This end plate fixes an enclosed 23 kg servo motor to its machine and holds the main bearing and the shaft seal. Stations run rearward from the mounting face, in mm.

- Machine: 190 square frame, 180 j6 pilot, four M12 screws on a 215 circle, on the diagonals.
- Housing: end face at 18, bore 168, flat from 169 to 182 across. Eight M8 threads on a 196 circle, 15° either side of each diagonal. Screw heads stay below the mounting face; the joint keeps out hose water.
- Bearing: 80 outside, stations 16 to 34, concentric with the housing's bore. A plate with four M4 screws on a 92 circle clamps it from behind.
- Seal: 62 outside, stations -2.5 to 4.5. A circlip 52 across passes from the front.
- Coil heads: outside radius 53 from station 30.
- An M8 lifting eye in the top edge.
- Loads: 2,200 N across the bearing, 105 N m, 100 C.
- 3,000 a year.

The corners must be solid for the M12 screws, and thick sections come out sounder from gravity die casting than from pressure die casting. So it is A356, turned on both sides and painted.

Between the corners and the bearing boss a 4 mm web is enough, with sixteen ribs in front and eight behind to carry the bearing's load outward.

The spigot (167.98 mm) and the bearing's seat (79.985 mm) are both cut from the rear in one chucking, which keeps them coaxial. The boss ends at 33.75, so the bearing stands 0.25 proud and the plate clamps the ring, not the boss. A 55 mm bore between seal and bearing lets the circlip through.

Counterbores 8.5 deep sink the M8 heads by 0.5. An O-ring groove 1.5 deep lies in the housing joint. The lifting thread is 62 off centre: in the middle it would break into the hollow front, and here it fits between a counterbore and an M12 hole. The eye's collar is 20 across on an edge 18 thick, so it stands 1 ahead of the mounting face, and its ring, 36 across, sweeps 9 ahead as it is unscrewed. The pilot is only 4 high, so hang the motor in a sling round the housing and take the eye out before the pilot enters.

The model, in CadQuery:

```python
"""Front flange."""

import math
import cadquery as cq

FLANGE_W, FLANGE_CORNER_D, FLANGE_T, FLANGE_BLEND = 190, 250, 18, 3
PILOT_D, PILOT_H = 180, 4
MOUNT_PCD, MOUNT_HOLE = 215, 13.5
DISH_D, DISH_FLOOR = 166, 12
RIBS, RIB_TOP, RIB_W = 16, 2, 2.6
HUB_D, HUB_FRONT, HUB_NECK, HUB_ROOT_D = 67, -3, 1, 85
EYE_X, EYE_THREAD, EYE_DEPTH, EYE_SINK = -62, 8, 15, 9.5  # for a lifting eye, DIN 580 M8
WALL, STOCK = 4, 1  # of the casting
INNER_RIBS, INNER_RIB_W = 8, 3
SPIGOT_H, SPIGOT_ID, SPIGOT_PLAY = 4, 160, 0.02  # a transition fit, as close as H7/j6: this spigot centres the bearing, and so the rotor's front end, in the housing
ORING_ID, ORING_CORD, GROOVE_W, GROOVE_DEEP = 174, 2, 2.7, 1.5
LEAD_IN = 0.5
TIE_PCD = 196
TIE_SPREAD = 15
TIE_HOLE = 9
TIE_CBORE = 14
FRONT_CBORE_DEEP = 8.5
FRONT_SEAT_D = 168
FRONT_BEARING, FRONT_BEARING_AT = (40, 80, 18), 16  # 6208: bore, outside, width
FRONT_GRIP = 0.015
RING_PROUD = 0.25  # of the front outer ring over its boss, so that the retainer clamps the narrowest ring too (ISO 492: 0 / -0.12)
SEAL_D = 62
SEAL_BACK = 4.5
SEAL_STOP_D = 55
RETAINER_PCD = 92
RETAINER_TAP_DEPTH = 9
BEARING_END = FRONT_BEARING_AT + FRONT_BEARING[2]
HUB_END = BEARING_END - RING_PROUD
TAP_DRILL = {4: 3.3, 8: 6.8}
PITCH = {4: 0.7, 8: 1.25}


def polar(radius, degrees):
    return radius * math.cos(math.radians(degrees)), radius * math.sin(math.radians(degrees))


def turned(x, y, degrees):
    c, s = polar(1, degrees)
    return x * c - y * s, x * s + y * c


def lean(depth, degrees):
    return depth * math.tan(math.radians(degrees))


def corners_of(pcd):
    return [polar(pcd / 2, 45 + 90 * k) for k in range(4)]


TIES = [polar(TIE_PCD / 2, 45 + 90 * k + side * TIE_SPREAD) for k in range(4) for side in (-1, 1)]


def outline(corners, plane="XZ"):
    """A closed outline from corners (x, y) or (x, y, radius), each rounded by its radius."""
    path = cq.Workplane(plane)
    for k, (x, y, *rounding) in enumerate(corners):
        start, arc = cq.Vector(x, y), None
        if rounding:
            point, radius = start, rounding[0]
            back, on = ((cq.Vector(*corners[j % len(corners)][:2]) - point).normalized() for j in (k - 1, k + 1))
            half = back.getAngle(on) / 2
            reach = radius / math.tan(half)
            start = point + back * reach
            arc = point + (back + on).normalized() * (radius / math.sin(half) - radius), point + on * reach
        path = path.lineTo(start.x, start.y) if k else path.moveTo(start.x, start.y)
        if arc:
            path = path.threePointArc(*arc)
    return path.close()


def revolved(corners):
    """A solid from the corners (r, z) or (r, z, radius) of its half section, revolved about Z."""
    return outline(corners).revolve(360, (0, 0, 0), (0, 1, 0))


def mirrored(half):
    """The whole outline from its right half."""
    return half + [(-c[0], *c[1:]) for c in reversed(half) if c[0]]


def at_each(places, tool):
    """A copy of a solid at each place."""
    return places.eachpoint(lambda loc: tool.val().moved(loc))


def bore(diameter, start, end):
    """A bore that is entered at start, with its lead-in."""
    way, r = math.copysign(1, end - start), diameter / 2
    return revolved([(0, start - way), (r + LEAD_IN, start - way), (r + LEAD_IN, start), (r, start + way * LEAD_IN), (r, end), (0, end)])


def tapped_hole(diameter, depth):
    """A blind hole down -Z, with its tap drill's run-out and point below the thread."""
    r, core, deep = diameter / 2, TAP_DRILL[diameter] / 2, depth + 1.6 * PITCH[diameter]
    return revolved([(0, 1), (r, 1), (r, -depth), (core, -depth), (core, -deep), (0, -deep - 0.6 * core)])


def cast_rib(width, top, floor, length):
    """A cast rib along X: round on top, drafted, and blended into its floor."""
    way = math.copysign(1, floor - top)
    root = width / 2 + lean(abs(floor - top), 2)
    half = [(width / 2, top, 0.4 * width), (root, floor, 1), (root + 1.2, floor), (root + 1.2, floor + way)]
    return outline(mirrored(half), "YZ").extrude(length)


def cast_boss(diameter, top, floor):
    """A cast boss."""
    way = math.copysign(1, floor - top)
    root = diameter / 2 + lean(abs(floor - top), 2)
    return revolved([(0, top), (diameter / 2, top), (root, floor, 1), (root + 1.2, floor), (root + 1.2, floor + way), (0, floor + way)])


def clipped_square(width, diameter, z, blend):
    """A square whose corners lie on a circle."""
    reach = math.sqrt(diameter**2 - width**2) / 2
    path = cq.Workplane("XY").moveTo(width / 2, -reach)
    for a in range(0, 360, 90):
        if a:
            path = path.lineTo(*turned(width / 2, reach, a))
        else:
            path = path.lineTo(width / 2, reach)
        path = path.threePointArc(polar(diameter / 2, a + 45), turned(reach, width / 2, a))
    face = cq.Face.makeFromWires(path.close().val())
    return face.fillet2D(blend, face.Vertices()).outerWire().moved(cq.Location((0, 0, z)))


FLANGE_WEB = DISH_FLOOR + WALL
FLANGE_PARTING = FLANGE_T + STOCK
FLANGE_BORE_PARTING = SEAL_BACK + 1.5


def front_flange_casting():
    """As it leaves the die, with stock on every face that fits."""
    seat, pilot, spigot, taper = FRONT_BEARING[1] / 2, PILOT_D / 2 + STOCK, FRONT_SEAT_D / 2 + STOCK, 2 * lean(FLANGE_T + 2 * STOCK, 1)
    seal, stop = SEAL_D / 2 - STOCK, SEAL_STOP_D / 2 - STOCK
    plate = cq.Solid.makeLoft([
        clipped_square(FLANGE_W - taper, FLANGE_CORNER_D - taper, -STOCK, FLANGE_BLEND),
        clipped_square(FLANGE_W, FLANGE_CORNER_D, FLANGE_PARTING, FLANGE_BLEND)], True)
    body = revolved([
        (pilot + 0.2, -STOCK), (pilot, -PILOT_H), (DISH_D / 2, -PILOT_H, 0.5), (DISH_D / 2 - lean(DISH_FLOOR + PILOT_H, 2.5), DISH_FLOOR, 1.5),  # pilot ring and dish
        (HUB_ROOT_D / 2, DISH_FLOOR, 2), (HUB_D / 2 + 0.2, HUB_NECK, 2), (HUB_D / 2, HUB_FRONT, 0.8),  # conical hub
        (seal, HUB_FRONT), (seal - 0.4, SEAL_BACK - STOCK, 0.8), (stop, SEAL_BACK - STOCK), (stop - 0.2, FLANGE_BORE_PARTING),
        (stop, SEAL_BACK + 2.5), (seat - 4.7, FRONT_BEARING_AT - 3, 2), (seat - 4.5, FRONT_BEARING_AT + STOCK),
        (seat - STOCK - 0.8, FRONT_BEARING_AT + STOCK, 0.8), (seat - STOCK, HUB_END + STOCK), (seat + 5, HUB_END + STOCK), (seat + 5.6, FLANGE_WEB, 2),  # bearing boss
        (SPIGOT_ID / 2 - 0.4, FLANGE_WEB, 1.5), (SPIGOT_ID / 2, FLANGE_T + SPIGOT_H, 0.5), (spigot - 0.1, FLANGE_T + SPIGOT_H), (spigot + 0.1, FLANGE_PARTING), (pilot + 0.2, FLANGE_PARTING)])
    rib = (
        cast_rib(RIB_W, RIB_TOP, DISH_FLOOR, (DISH_D - HUB_D) / 2)
        .translate((HUB_D / 2 + 0.5, 0, 0))
        .cut(cq.Workplane("XY", origin=(0, 0, DISH_FLOOR - 4)).circle(seat - 3).extrude(FLANGE_T))
    )
    inner_rib = cast_rib(INNER_RIB_W, FLANGE_T + SPIGOT_H - 0.6, FLANGE_WEB, SPIGOT_ID / 2 - seat - 2)
    boss = cast_boss(8, HUB_END + STOCK, FLANGE_WEB)
    return (
        cq.Workplane(obj=plate)
        .cut(cq.Workplane("XY").circle(pilot - 2).extrude(1.5 * FLANGE_T, both=True))
        .union(body)
        .union(at_each(cq.Workplane("XY").polarArray(0, 180 / RIBS, 360, RIBS), rib))
        .union(at_each(cq.Workplane("XY").polarArray(seat + 3, 0, 360, INNER_RIBS), inner_rib))
        .union(at_each(cq.Workplane("XY").pushPoints(corners_of(RETAINER_PCD)), boss))
    )


pilot = PILOT_D / 2
spigot, spigot_tip = (FRONT_SEAT_D - SPIGOT_PLAY) / 2, FLANGE_T + SPIGOT_H
groove = (ORING_ID + ORING_CORD) / 2

# What the lathe takes off
flange = (
    front_flange_casting()
    .cut(revolved([(pilot, 0), (FLANGE_CORNER_D, 0), (FLANGE_CORNER_D, -PILOT_H - 1), (pilot - LEAD_IN - 1, -PILOT_H - 1), (pilot, LEAD_IN - PILOT_H)]))
    .cut(revolved([(spigot, FLANGE_T), (FLANGE_CORNER_D, FLANGE_T), (FLANGE_CORNER_D, spigot_tip + 1), (spigot - LEAD_IN - 1, spigot_tip + 1), (spigot, spigot_tip - LEAD_IN)]))
    .cut(cq.Workplane("XY", origin=(0, 0, HUB_END)).circle(RETAINER_PCD).extrude(2))
    .cut(bore(FRONT_BEARING[1] - FRONT_GRIP, HUB_END, FRONT_BEARING_AT))
    .cut(bore(SEAL_D, HUB_FRONT, SEAL_BACK))
    .cut(cq.Workplane("XY").circle(SEAL_STOP_D / 2).extrude(FLANGE_T, both=True))
    .cut(cq.Workplane("XY", origin=(0, 0, FLANGE_T)).circle(groove + GROOVE_W / 2).circle(groove - GROOVE_W / 2).extrude(-GROOVE_DEEP))
)

# Mounting and tie holes, from the front
flange = (
    flange.copyWorkplane(cq.Workplane("YX"))
    .pushPoints(corners_of(MOUNT_PCD))
    .hole(MOUNT_HOLE, 2 * FLANGE_T)
    .pushPoints(TIES)
    .cboreHole(TIE_HOLE, TIE_CBORE, FRONT_CBORE_DEEP, 2 * FLANGE_T)
)

# Retainer screws and lifting eye
retainer_places = cq.Workplane("XY").pushPoints([(x, y, HUB_END) for x, y in corners_of(RETAINER_PCD)])
eye = cq.Location(cq.Plane((EYE_X, FLANGE_W / 2, FLANGE_T / 2), (1, 0, 0), (0, 1, 0)))
eye_sink = cq.Solid.makeCone(0, EYE_SINK / 2, EYE_SINK / 2, cq.Vector(0, 0, -EYE_SINK / 2), cq.Vector(0, 0, 1))
flange = (
    flange.cut(at_each(retainer_places, tapped_hole(4, RETAINER_TAP_DEPTH)))
    .cut(cq.Workplane(obj=tapped_hole(EYE_THREAD, EYE_DEPTH).val().moved(eye)))
    .cut(cq.Workplane(obj=eye_sink.moved(eye)))
)

result = flange
```
